The left flank of a pool robot's shell, seen by every buyer, runs from the nose round to the middle of the rear, where it meets its opposite half. Take x from the middle plane, y rearward from the front axle, z up from the ground. Screws come from inside, through the wall of the tub, at (y, z) = (62, 156), (165, 152) and (250, 184), with seats at x = 141.5; at the first, a stay of the nose lies between tub and panel, and the panel's seat is at x = 143.3. The track below, x = 161 to 200, is 140 high at y = 0 and falls 19 per 100 mm. A water outlet grille snaps in from outside, within y = 30 to 151 and z = 170 to 230. The lid closes above, at z = 221 to 232, on a 4 mm pin at y = 343, z = 231; opened fully, its heel presses here with 410 N, about 10 mm below the pin, between x = 19 and 50. Sun, chlorine; 30,000 a year.

Sun and looks point to ASA, injection moulded with the polished outside in the cavity. The mould opens sideways, so the panel can wrap from flank to rear in one piece.

The skin is 2.5 mm thick. Its lower part flares out as a fender over the track. Three bosses reach in to the screws, so no screw shows outside.

The grille sits in a rebate 1.2 mm deep; the chamfered edge of the window clears the root of its flange.

At the rear the panel carries half of the hinge, a knuckle 10 mm across and 19 mm long. Its bore is closest at the outer end, so that the pin is guided far from the middle. Under it the wall is thickened for the lid's heel; the 410 N there is still to be tested. Toward the rear joint the surface leans 3.5° into a faint keel. Without it the mould's halves would shut along a face parallel to their travel, and wear.

The part in FreeCAD (millimetres):

```python
"""Left panel."""

import math

import FreeCAD as App
import Part
from FreeCAD import Vector

WALL = 2.5
RIB_DRAFT = 0.6
SEAM = 0.4
PILOT_D = 3.4
BOSS_D = 8.6
STAY_T = 1.8
PANEL_SCREWS, PANEL_SEAT_X = [(62, 156), (165, 152), (250, 184)], 141.5
WRAP_Z, WRAP_STEP = 80, 35
WRAP_ROWS = [
    [(34, -49), (93, -41), (137, -33), (154, -9), (170, 40), (182, 100), (183, 171), (176, 242), (165, 313), (117, 349), (41, 360)],
    [(38, -43), (97, -38), (140, -30), (155, -7), (171, 39), (181, 100), (181, 171), (174, 243), (168, 315), (121, 352), (43, 362)],
    [(41, -37), (102, -32), (141, -26), (156, -5), (170, 39), (179, 99), (177, 172), (170, 244), (169, 317), (123, 353), (44, 362)],
    [(43, -30), (104, -24), (141, -22), (155, -1), (165, 42), (171, 99), (168, 172), (163, 244), (161, 313), (120, 348), (44, 357)],
    [(44, -21), (101, -15), (135, -14), (147, 7), (155, 47), (161, 102), (156, 171), (149, 242), (146, 305), (111, 335), (43, 344)],
    [(43, -6), (89, -2), (118, 3), (128, 23), (140, 57), (146, 105), (138, 171), (127, 236), (120, 289), (93, 311), (39, 319)],
    [(37, 22), (68, 24), (87, 31), (101, 47), (114, 73), (118, 112), (109, 169), (96, 223), (86, 260), (67, 276), (32, 283)],
]
FENDER_ROWS = [(3.0, 126, 0.6), (3.5, 138, 0.75), (4.0, 160, 0.75), (4.5, 160, 0.75), (5.0, 154, 0.7), (5.6, 149, 0.56),
               (6.0, 153, 0.45), (6.7, 168, 0.26), (7.5, 182, 0.13), (8.3, 186, 0.04), (11.0, 188, 0.0)]
NOSE_SEAM = [(86.5, 231), (72, 226), (60, 217), (48, 204), (32, 185), (16, 163), (2, 139)]
LID_EDGE = [(86.5, 231), (117, 232), (164, 228), (202, 224), (243, 221), (268, 222), (295, 226.3), (335, 230.8), (370, 232)]
SEAM_DRAFT, SEAM_LEVEL_X = 0.8, 150
PANEL_SPRUES, PANEL_SPRUE_D = {1: (342.2, 215.5), -1: (344.7, 210.5)}, 3  # on the joint of the left and of the right side panel (y, z)
KEEL_X, KEEL_LEAN = 44, 3.5  # the side panels meet at the rear in a faint keel, so that their moulds shut with a lean
PANEL_EDGE_FRONT = [(2, 139), (14, 141), (39, 138), (78, 131), (118, 123), (130, 122.5), (142, 125)]
PANEL_EDGE_REAR = [(142, 125), (189, 137), (236, 147), (298, 160), (370, 174)]
GRILLE_EDGE = [(30, 180, 3), (73, 230, 34), (151, 228.5, 5), (150, 203, 60), (145, 181, 4), (88, 170, 12)]
GRILLE_NOTCH = [(60.5, 214.5), (87, 228.5), (87, 234), (72, 234), (58, 217)]  # where the rebate runs out into the seam
GRILLE_SEAT = 1.2
HINGE_Y = 343
HINGE_Z = 231
KNUCKLE_R = 5
KNUCKLE_X = 19
HINGE_BORE = 4.1


def slope(angle):
    return math.tan(math.radians(angle))


def both_sides(points):
    """A run of (x, ...) points on the left, led in by its mirror image."""
    return [(-p[0], *p[1:]) for p in reversed(points) if p[0]] + list(points)


def peg(start, end, d, draft=RIB_DRAFT):
    """A round boss or core pin, d across at its start and narrowing by its draft."""
    way = Vector(*end) - Vector(*start)
    return Part.makeCone(d / 2, d / 2 - way.Length * slope(draft), way.Length, Vector(*start), way)


def rectangle(length, width, r=0, at=(0, 0)):
    return [(at[0] + sx * length / 2, at[1] + sy * width / 2, r) for sx, sy in ((1, -1), (1, 1), (-1, 1), (-1, -1))]


def corners(points, grow=0):
    """Start, middle and end of each rounded corner of a polygon of (x, y, radius), grown outward."""
    spots = [Vector(p[0], p[1], 0) for p in points]
    hand = 1 if sum(a.cross(b).z for a, b in zip(spots, spots[1:] + spots[:1])) > 0 else -1
    out = []
    for k, p in enumerate(points):
        a = (spots[k] - spots[k - 1]).normalize()
        b = (spots[(k + 1) % len(spots)] - spots[k]).normalize()
        turn = math.atan2(a.cross(b).z, a.dot(b))
        tip = spots[k] + Vector(a.y + b.y, -a.x - b.x, 0) * (hand * grow / (1 + a.dot(b)))
        r = max(p[2] + grow * hand * (1 if turn > 0 else -1), 0.3) if len(p) > 2 and p[2] else 0
        leg = r * math.tan(abs(turn) / 2)
        out.append((tip - a * leg, tip + (b - a).normalize() * (r / math.cos(turn / 2) - r), tip + b * leg))
    return out


def outline(points, x, grow=0):
    """A rounded polygon of (y, z, radius) at x."""
    bends = [[Vector(x, p.x, p.y) for p in bend] for bend in corners(points, grow)]
    edges = []
    for bend, following in zip(bends, bends[1:] + bends[:1]):
        if (bend[0] - bend[2]).Length > 1e-6:
            edges.append(Part.Arc(*bend).toShape())
        edges.append(Part.makeLine(bend[2], following[0]))
    return Part.Wire(edges)


def prism(points, x0, x1, draft=RIB_DRAFT, grow=0):
    """A rounded polygon drawn at x0 and extruded to x1, narrowing by its draft."""
    first = outline(points, x0, grow)
    if not draft:
        return Part.Face(first).extrude(Vector(x1 - x0, 0, 0))
    return Part.makeLoft([first, outline(points, x1, grow - abs(x1 - x0) * slope(draft))], True, True)


def seam_wire(x, *runs):
    """A closed seam line at x. Each run of (y, z) points is one curve."""
    edges, runs = [], [[Vector(x, *p) for p in run] for run in runs]
    for run, following in zip(runs, runs[1:] + runs[:1]):
        curve = Part.BSplineCurve()
        curve.interpolate(run)
        edges.append(curve.toShape())
        if (run[-1] - following[0]).Length > 1e-6:
            edges.append(Part.makeLine(run[-1], following[0]))
    return Part.Wire(edges)


def shifted(points, da, db):
    return [(a + da, b + db) for a, b in points]


def blend(controls, t, closed=False):
    """A point of the smooth curve that a row of control points spans; t counts them from 0."""
    count = len(controls)
    k = int(t // 1) if closed else min(max(int(t), 0), count - 2)
    if closed:
        near = [controls[(k + i) % count] for i in (-1, 0, 1, 2)]
    else:
        past = lambda end, before: [2 * a - b for a, b in zip(end, before)]
        near = [past(*controls[:2]), *controls, past(controls[-1], controls[-2])][k:k + 4]
    f = t - k
    weights = ((1 - f) ** 3, 3 * f ** 3 - 6 * f * f + 4, -3 * f ** 3 + 3 * f * f + 3 * f + 1, f ** 3)
    return tuple(sum(w * p[i] for w, p in zip(weights, near)) / 6 for i in range(len(near[0])))


def wrap_level(z):
    return both_sides([blend(column, (z - WRAP_Z) / WRAP_STEP) for column in zip(*WRAP_ROWS)])


def skin_point(station, z, inset):
    """A point of a level section, inset square to the skin. Station 0 is the middle of the front."""
    def at(s, h):
        level = wrap_level(h)
        return Vector(*blend(level, s + len(level) / 2 - 0.5, True), h)

    spot = at(station, z)
    normal = (at(station + 0.01, z) - spot).cross(at(station, z + 0.1) - spot).normalize()
    return spot - Vector(normal.x, normal.y, 0) * (inset / (normal.x ** 2 + normal.y ** 2))


def steps(first, last, count):
    return [first + (last - first) * k / count for k in range(count + 1)]


def fair_curve(points):
    curve = Part.BSplineCurve()
    curve.interpolate(Points=points, Parameters=[float(k) for k in range(len(points))])
    return curve.toShape()


def lines(*points):
    return [Part.makeLine(a, b) for a, b in zip(points, points[1:])]


def flank_x(y, z, inset=0):
    """How far out the flank lies at that place."""
    low, high = 2.5, 9
    for _ in range(24):
        middle = (low + high) / 2
        low, high = (middle, high) if skin_point(middle, z, inset).y < y else (low, middle)
    return skin_point(low, z, inset).x


def fender(station):
    """Height of the fender's crease and its flare, eased between the rows."""
    def between(s):
        a, b = next((pair for pair in zip(FENDER_ROWS, FENDER_ROWS[1:]) if s <= pair[1][0]), FENDER_ROWS[-2:])
        return [p + (q - p) * (s - a[0]) / (b[0] - a[0]) for p, q in zip(a[1:], b[1:])]
    near = [between(station + d) for d in steps(-0.2, 0.2, 8)]
    return [sum(v) / len(near) for v in zip(*near)]


def keel(x):
    return max(KEEL_X - x, 0) ** 2 * slope(KEEL_LEAN) / (2 * KEEL_X)


def flank(outer, inner=None):
    """The left flank with its fender: a skin between two insets, or the solid inside one."""
    sections = []
    for station in steps(3.2, 11, 39):
        crease_z, flare = fender(station)
        crease = skin_point(station, crease_z, 0)
        out = (crease - skin_point(station, crease_z, 1)).normalize()
        first_y = None if sections else crease.y

        def tidy(p):
            y = p.y + keel(p.x) if first_y is None else first_y + (p.z - crease_z) * 0.1
            return Vector(0 if station > 10.99 else p.x, y, p.z)

        def line(inset):
            upper = [skin_point(station, z, inset) for z in steps(crease_z, 250, 7)]
            foot = upper[0] + (out * flare - Vector(0, 0, 1)) * (crease_z - 104)
            return tidy(foot + Vector(0, keel(foot.x), 0)), [tidy(p) for p in upper]

        foot, upper = line(outer)
        edges = [Part.makeLine(foot, upper[0]), fair_curve(upper)]
        if inner is None:
            back = [Vector(p.x * 0.5, p.y - 80 * max(p.y / 355 - 0.1, 0) ** 3, p.z) for p in (upper[-1], foot)]
            edges += lines(upper[-1], *back, foot)
        else:
            inner_foot, lining = line(inner)
            edges += [Part.makeLine(upper[-1], lining[-1]), fair_curve(lining[::-1]), *lines(lining[0], inner_foot, foot)]
        sections.append(Part.Wire(edges))
    return Part.makeLoft(sections, True, False, False, 8)


def cheek(inset):
    """The left flank about the outlet grille."""
    sections = []
    for z in steps(164, 244, 5):
        points = [skin_point(s, z, inset) for s in steps(3.6, 7, 9)]
        start, end = points[0], points[-1]
        sections.append(Part.Wire([fair_curve(points), *lines(end, Vector(100, end.y, z), Vector(100, start.y, z), start)]))
    return Part.makeLoft(sections, True, False, False, 8)


def grille_ring(points, grow, x=None, inset=0):
    """An outline seen from the side, flat at x or laid on the flank."""
    spot = lambda p: Vector(flank_x(p.x, p.y, inset) if x is None else x, p.x, p.y)
    bends, edges = corners(points, grow), []
    for bend, following in zip(bends, bends[1:] + bends[:1]):
        edges += [fair_curve([spot(p) for p in bend]),
                  fair_curve([spot(bend[2] + (following[0] - bend[2]) * t) for t in steps(0, 1, 3)])]
    return Part.Wire(edges)


def knuckle_hollow():
    """Cores the stem of the side panel's knuckle."""
    section = [(HINGE_Y + a, HINGE_Z + b, 0.8) for a, b in ((-5.6, -5), (-1.4, -5.6), (-1.9, -12), (-3.6, -10.6))]
    return prism(section, -1, KNUCKLE_X - 2)


def knuckle_bore():
    """It is closest at its outer end, so that both panels guide the pin far apart."""
    return peg((KNUCKLE_X + 0.1, HINGE_Y, HINGE_Z), (-1, HINGE_Y, HINGE_Z), HINGE_BORE, -RIB_DRAFT)


def side_panel():
    seam = shifted(NOSE_SEAM, SEAM, -SEAM)

    def edge(x):
        rise = (x - SEAM_LEVEL_X) * slope(SEAM_DRAFT)
        top = shifted([seam[0], *LID_EDGE[1:]], 0, rise)
        rear = shifted(PANEL_EDGE_REAR, 0, -rise)
        front = shifted([seam[-1], *PANEL_EDGE_FRONT[1:]], 0, -rise)
        return seam_wire(x, top, rear[::-1], front[::-1], [front[0], *seam[-2:0:-1], top[0]])

    zone = Part.makeLoft([edge(-10), edge(260)], True, True)
    core = flank(WALL / 2)
    panel = flank(0, WALL)
    # the wall is thicker under the hinge
    thick = shifted([(-8.9, -2.2), (-5.3, -11), (-0.4, -20), (5.6, -29), (12, -29), (12, -2.2)], HINGE_Y, HINGE_Z)
    panel = panel.fuse(prism(thick, 0, 80, -RIB_DRAFT).common(core))
    panel = panel.common(zone)
    # bosses to the tub and the hinge knuckle
    seats = [PANEL_SEAT_X + STAY_T * (k == 0) for k in range(len(PANEL_SCREWS))]
    panel = panel.fuse([peg((x, y, z), (190, y, z), BOSS_D, -RIB_DRAFT).common(core) for x, (y, z) in zip(seats, PANEL_SCREWS)])
    panel = panel.cut([peg((x - 1, y, z), (flank_x(y, z, WALL + 1), y, z), PILOT_D + 0.1) for x, (y, z) in zip(seats, PANEL_SCREWS)])
    # the knuckle is turned so that its seam line lies inside the stem
    knuckle = peg((0, HINGE_Y, HINGE_Z), (KNUCKLE_X, HINGE_Y, HINGE_Z), 2 * KNUCKLE_R)
    knuckle = knuckle.rotated(Vector(0, HINGE_Y, HINGE_Z), Vector(1, 0, 0), 180)
    stem = prism([(HINGE_Y - 6.4, HINGE_Z - 2.7), (HINGE_Y + 1.5, HINGE_Z - 3), (HINGE_Y + 0.3, HINGE_Z - 14.5), (HINGE_Y - 1, HINGE_Z - 14.5)],
                 0, KNUCKLE_X)
    panel = panel.fuse([knuckle, stem]).removeSplitter()
    panel = panel.cut([knuckle_bore(), knuckle_hollow()])
    # window and rebate for the grille; the window's edge is chamfered
    panel = panel.cut(prism(GRILLE_EDGE, 130, 190, 0, -2))
    panel = panel.cut(Part.makeLoft([grille_ring(GRILLE_EDGE, -2.3, 130), grille_ring(GRILLE_EDGE, -2.3, inset=GRILLE_SEAT + 0.7),
                                     grille_ring(GRILLE_EDGE, -1.3, inset=GRILLE_SEAT - 0.3), grille_ring(GRILLE_EDGE, -1.3, 190)], True, True))
    rebate = prism(GRILLE_EDGE, 130, 190, 0, 0.2).fuse(prism(GRILLE_NOTCH, 130, 190, 0))
    panel = panel.cut(rebate.cut(cheek(GRILLE_SEAT)))
    # a land blunts the inner edge of the fender's tip
    land = Part.makePolygon([Vector(x, 0, z) for x, z in ((150, 135), (161, 135), (156, 152), (150, 152), (150, 135))])
    return panel.cut(Part.Face(land).extrude(Vector(0, 12, 0)))


def sprue_pocket(s):
    """In a panel's joint, for what is left of the other panel's sprue."""
    (y, z), wide = PANEL_SPRUES[-s], PANEL_SPRUE_D + 0.6
    return prism(rectangle(3 * wide, wide, wide / 2 - 0.1, (y - wide, z)), -s, s * 0.6)


result = side_panel().cut(sprue_pocket(1))
Part.show(result)
```
